A tapered steel ladle hangs on two horizontal tubes, one on each side, that slip over a fork. This plate joins a tube to the ladle's shell above the tube's axis; a similar one does so below.

- Datum: the ladle's vertical axis, and the height of the tubes' axes.
- Shell: outside radius 218.3 mm at datum height, growing by 0.041 mm for each mm upward.
- Tube: 60 mm outside, axis 255 mm from the ladle's, reaching from 200 mm behind to 150 mm ahead of the ladle's middle. A collar and a nut clamp it lengthwise, on its two ends.
- A pouring spout leaves the shell directly above, from 50 mm up.
- Load: 500 kg gross on the two tubes, upright or tipped on its side.
- The shell gets hot; everything is welded.
- 120 a year.

A flat plate does this, laser-cut from 8 mm S235, a mild steel that welds readily to shell and tube. It needs no bend: one edge is an arc of 219.5 mm radius that follows the shell with 0.2 mm to spare at the plate's upper face and, as the shell tapers, 0.5 mm at its lower, the other is straight along the tube.

It lies 18 to 26 mm above the tubes' axes, about 24 mm below the spout. At that height the tube's surface curves away: the plate's lower edge touches it, and a groove opens upward for the weld.

Each tube carries 2.45 kN, 36 mm outside the shell, which is 88 N m. Over a length of 264 mm, one plate alone would bend with 88,000 / 2,816 = 31 MPa, and the lower plate shares it. That length also keeps the welds 18 mm or more from the tube's ends, where it is clamped.

The part in build123d (millimetres):

```python
"""Upper wing. The ladle's axis is at x = y = 0, and the tube lies toward +y; z = 0 is the plate's lower face, 18 above the tubes' axes."""

from math import sqrt
from build123d import *

WELD_GAP = 0.2
FORK_Y = 255
LADLE_RIM_D = 452
LADLE_FOOT_D = 416
LADLE_RIM = 190
LADLE_FOOT = -252
MOUNT_D = 60
WING_L, WING_T, WING_Z = 264, 8, 18
LADLE_TAPER = (LADLE_RIM_D - LADLE_FOOT_D) / 2 / (LADLE_RIM - LADLE_FOOT)
CUT = Mode.SUBTRACT


def ladle_r(z):
    """The shell's outer radius."""
    return LADLE_FOOT_D / 2 + LADLE_TAPER * (z - LADLE_FOOT)


top = WING_Z + WING_T

with BuildPart() as part:
    with BuildSketch():
        Rectangle(WING_L, FORK_Y - sqrt((MOUNT_D / 2) ** 2 - WING_Z**2), align=(Align.CENTER, Align.MIN))
        Circle(ladle_r(top) + WELD_GAP, mode=CUT)
    extrude(amount=WING_T)

result = part.part
```
